- Holds one swinging blade under a robotic mower's cutting disc, and is its pivot.
- Datum: the disc's underside; distances downward in mm.
- Disc: an M4 threaded insert, 6 deep, flush with the underside.
- Blade: 0.6 thick, hole 6.2. It must swing freely however tight the screw is, with its lower face at 1.5.
- The guard's rim ends at 6.5; nothing may hang below it.
- Load: a 2.5 g blade with its mass at 72 from the spindle, at 2,800 rpm, pulls 15 N sideways. Allow 300 N when it strikes a stone.
- The owner changes blades with a common hand tool, from below.
- Wet grass and grit.
- 90,000 a year.

The blade must stay free while the screw is tight, which calls for a shoulder. This one is 6 mm across and 1.5 mm long. It seats on the disc and leaves the 0.6 mm blade 0.9 mm of play in height and 0.1 mm in radius.

At 90,000 a year it is cold headed in stainless 304 and the thread is rolled. The M4 shank is 6 mm long, the full depth of the insert. An undercut 3.1 mm across lets the shoulder seat squarely.

That neck is the weakest section. A 300 N blow acts about 2.4 mm from its far end: 720 N mm / 2.9 mm³ = 248 MPa if the shoulder's seat gave no help, about half the yield of cold-worked 304.

The head is 10 mm across, so it covers the blade's hole by 1.9 mm all round. It ends at 3.9 mm, well above the guard's rim. A 3 mm hex socket, 2.2 mm deep, takes an ordinary key.

CAD program (FreeCAD, mm):

```python
"""Blade screw."""

import math

import FreeCAD as App
import Part
from FreeCAD import Vector

CUT_HIGH = 60
DISC_Z = 61.5

BLADE_SCREW = (6, 3.1, 1.2, 6, 10, 2.4, 3, 2.2)  # length, neck, undercut, shoulder, head, its height, key, socket's depth


def make_blade_screw():
    """An M4 shoulder screw; its shoulder seats on z = 0."""
    (length, neck, undercut, collar, head, high, key, deep), shoulder = BLADE_SCREW, DISC_Z - CUT_HIGH
    top = shoulder + high
    radius = 1  # the head's rounded rim

    # half section, revolved about the z axis
    points = [(head / 2 - radius, top), (0, top), (0, -length), (1.6, -length), (2, 0.5 - length),
              (2, -undercut), (neck / 2, -undercut), (neck / 2, 0), (collar / 2, 0),
              (collar / 2, shoulder), (head / 2, shoulder), (head / 2, top - radius)]
    points = [Vector(x, 0, z) for x, z in points]
    bend = radius * (1 - math.sqrt(0.5))
    rim = Part.Arc(points[-1], Vector(head / 2 - bend, 0, top - bend), points[0]).toShape()
    profile = Part.Wire(Part.makePolygon(points).Edges + [rim])
    screw = Part.Face(profile).revolve(Vector(0, 0, 0), Vector(0, 0, 1), 360)

    # hex socket, key across flats
    corner = key / 2 / math.cos(math.pi / 6)
    hexagon = [Vector(corner * math.cos(i * math.pi / 3), corner * math.sin(i * math.pi / 3), top)
               for i in range(6)]
    socket = Part.Face(Part.makePolygon(hexagon + hexagon[:1])).extrude(Vector(0, 0, -deep))
    return screw.cut(socket)


result = make_blade_screw()
Part.show(result)
```
